Please design the cover for the back of a motorised prosthetic hand. Datum: centre of the wrist face, x to the thumb, y to the palm, z to the fingers.

- It meets the palm cover at y = 0. That cover's edges run from x = ±24.7 at z = 11 through −33/34 at z = 35 and −38/41 at z = 69 to −40/43 at z = 103, and its wall is 1.5 mm. On the thumb's side, up to z = 48, a separate strip with the same edge and wall takes its place. Two tongues on the strip are glued to the inside of this cover, y = −7 to 0, at z = 14 to 28 and 37 to 48.
- At the wrist it lies on a half-round shoulder of radius 23.4, z = 0 to 11, flush with a 49 mm collar.
- Three frame posts end at y = −4, at (x, z) = (±12.6, 16.8) and (1.4, 85). M2 screws come through them from the palm and reach y = −9.5.
- A circuit board, x = −21 to 23, z = 22 to 80, has its back at y = −17.2, with 2 mm of sockets on it.
- Finger roots at the top reach y = −13.6.
- An M3 set screw at z = 3.8, in the middle of the back, must stay reachable.

No grip force passes through the cover, only knocks. 200 a year.

The cover has to be thin, because the board's sockets come close to the skin, and stiff enough for knocks. I mill it from 6061 and anodise it; at 200 a year a die wouldn't pay. The wall is 1 mm.

The outside starts as a half round of radius 24.5 at the wrist, which leaves 0.1 mm over the 23.4 mm shoulder. It then widens and flattens toward the knuckles, following the palm cover's edge 0.2 to 1.2 mm inside it. The step is widest on the little finger's side near z = 42, where the two rims overlap by only 0.3 mm. The top edge is a shallow arch, z = 102.5 at the sides and 106.6 in the middle, with a 0.3 mm chamfer.

Three bosses reach in to the posts at y = −4. They are 4.6 mm across at the end, tapped M2 to 6.2 mm, which holds the screws' 5.5 mm. Each is about 16 mm tall, so it widens toward its foot and ends in a 3.2 mm fillet, which stiffens it and leaves no sharp corner in a 1 mm wall.

A 3.2 mm hole at z = 3.8 lets the key, and the M3 screw itself, through.

The part in CadQuery (millimetres):

```python
"""Back cover."""

import math
import cadquery as cq

PALM_X = 1.4  # the palm's middle lies toward the thumb
RIM_EDGE = 0.3
BACK_ROWS = [(-12, -24.5, 24.5, 24.5, 2), (3, -24.5, 24.5, 24.5, 2), (11, -24.5, 24.5, 24.5, 2), (16, -25.3, 25.5, 24.4, 2.02), (21, -27, 27.3, 24.3, 2.08),
             (26, -28.8, 29.6, 24.15, 2.17), (35, -31.8, 33.2, 23.8, 2.38), (50, -35.4, 37.4, 23.3, 2.82), (69, -38, 40.4, 22.3, 3.3), (88, -39, 42, 20.4, 3.7),
             (108, -39.2, 42.2, 17.6, 4)]
BACK_WALL = 1
BOSS_TOP, BOSS_TAPER, BOSS_FOOT = 2.3, 0.05, 3.2
ARCH_Z = (102.5, 106.6)
WRIST_D = 49
WRIST_HOLE = 3.2
WRIST_HOLE_Z = 3.8
POST_Y = -4
COVER_SCREWS = [(-12.6, 16.8), (12.6, 16.8), (PALM_X, 85)]
THREADS = {1.6: (0.35, 1.8, 3, 1.6, 1.5), 2: (0.4, 2.2, 3.8, 2, 1.5), 3: (0.5, 3.4, 5.5, 3, 2.5), 4: (0.7, 4.5, 7, 4, 3), 8: (1, 9, 13, 8, 6)}


def section(z, x0, x1, deep, n, whole, spans=20):
    """The outline across Z at z: x0 to x1 wide, deep to either side of y = 0. n: 2 an ellipse, 6 nearly square."""
    x, half, edges = (x0 + x1) / 2, (x1 - x0) / 2, []
    for high in (deep, -deep) if whole else (-deep,):
        turns = [k * math.pi / 400 for k in range(401)]
        rise = [abs(math.sin(t)) ** (2 / n) if 0 < k < 400 else 0 for k, t in enumerate(turns)]
        fine = [cq.Vector(x + half * math.copysign(abs(math.cos(t)) ** (2 / n), math.cos(t)), high * r, z) for t, r in zip(turns, rise)]
        run = [0]
        for a, b in zip(fine, fine[1:]):
            run.append(run[-1] + (b - a).Length)
        points, i = [fine[0]], 0
        for k in range(1, spans):
            s = run[-1] * k / spans
            while run[i + 1] <= s:
                i += 1
            points.append(fine[i] + (fine[i + 1] - fine[i]) * ((s - run[i]) / (run[i + 1] - run[i])))
        points.append(fine[-1])
        ways = [cq.Vector(0, way * high, 0).normalized() * (run[-1] / spans) for way in (1, -1)]
        edges.append(cq.Edge.makeSpline(points, tangents=ways, parameters=list(range(spans + 1)), scale=False))
    if not whole:
        edges.append(cq.Edge.makeLine(cq.Vector(x0, 0, z), cq.Vector(x1, 0, z)))
    return cq.Wire.assembleEdges(edges)


def even(rows, count):
    """Rows at even steps, on curves that pass through the given ones and never overshoot them."""
    steps = [math.hypot(b[0] - a[0], max(abs(v - u) for u, v in zip(a[1:4], b[1:4]))) for a, b in zip(rows, rows[1:])]
    rates = [[(v - u) / h for u, v in zip(a, b)] for a, b, h in zip(rows, rows[1:], steps)]
    slopes = [rates[0], *([2 * p * q / (p + q) if p * q > 0 else 0 for p, q in zip(a, b)] for a, b in zip(rates, rates[1:])), rates[-1]]
    out = []
    for i in range(count):
        s, k = i * sum(steps) / (count - 1), 0
        while k < len(steps) - 1 and s > steps[k]:
            s, k = s - steps[k], k + 1
        t, h = s / steps[k], steps[k]
        out.append([(1 + 2 * t) * (1 - t) ** 2 * a + t * (1 - t) ** 2 * h * p + t * t * (3 - 2 * t) * b + t * t * (t - 1) * h * q
                    for a, b, p, q in zip(rows[k], rows[k + 1], slopes[k], slopes[k + 1])])
    return out


def palm_skin(rows, wall=0):
    """Half of the palm; with a wall, the room inside it, which runs on past the rim and the ends."""
    rows = list(rows)
    if wall:
        rows = [(rows[0][0] - 1, *rows[0][1:]), *rows[1:-1], (rows[-1][0] + 1, *rows[-1][1:])]

    def lean(k, i):
        if rows[k][0] <= 12:
            return 1
        a, b = rows[max(k - 1, 0)], rows[min(k + 1, len(rows) - 1)]
        return math.hypot(1, (b[i] - a[i]) / (b[0] - a[0]))

    inner = [(z, x0 + wall * lean(k, 1), x1 - wall * lean(k, 2), deep - wall, n) for k, (z, x0, x1, deep, n) in enumerate(rows)]
    return cq.Workplane(obj=cq.Solid.makeLoft([section(*row, whole=bool(wall)) for row in even(inner, 26)]))


room = palm_skin(BACK_ROWS, BACK_WALL)
for x, z in COVER_SCREWS:  # tapered bosses
    room = room.cut(cq.Workplane(obj=cq.Solid.makeCone(BOSS_TOP, BOSS_TOP + 22 * BOSS_TAPER, 22, cq.Vector(x, POST_Y, z), cq.Vector(0, -1, 0))))
room = room.faces("%CONE").edges("%BSPLINE").fillet(BOSS_FOOT)

(_, x0, x1, *_), (low, high) = BACK_ROWS[-1], ARCH_Z
arch = (
    cq.Workplane("XZ", origin=(0, -30, 0))
    .moveTo(x0 - 1, low - 0.2)
    .threePointArc(((x0 + x1) / 2, high), (x1 + 1, low - 0.2))
    .lineTo(x1 + 1, 120)
    .lineTo(x0 - 1, 120)
    .close()
    .extrude(-35)
)

cover = palm_skin(BACK_ROWS).cut(room).cut(arch)
cover = cover.faces("%CYLINDER").edges().sort(lambda e: e.Length())[-1].chamfer(RIM_EDGE)
cover = cover.cut(cq.Workplane("XY").center(0, -12.5).rect(60, 35).extrude(-20))

# wrist screw hole and the seat for its head
wrist = cq.Workplane("XZ", origin=(0, 0.6 - WRIST_D / 2, WRIST_HOLE_Z))
cover = cover.cut(wrist.circle(4.6 / 2).extrude(12)).cut(wrist.circle(WRIST_HOLE / 2).extrude(-1.5))

# the pilot runs on under the thread
r, depth, lead, pitch = 1, 6.2, 0.1, THREADS[2][0]
end = depth + 1.6 * pitch
for x, z in COVER_SCREWS:
    tap = (
        cq.Workplane("XY", origin=(x, POST_Y, z))
        .polyline([(0, 0.2), (r + lead, 0.2), (r + lead, 0), (r, -lead), (r, -depth), (r - pitch / 2, -depth), (r - pitch / 2, -end), (0, -end)])
        .close()
        .revolve(360, (0, 0, 0), (0, 1, 0))
    )
    cover = cover.cut(tap)

result = cover
```
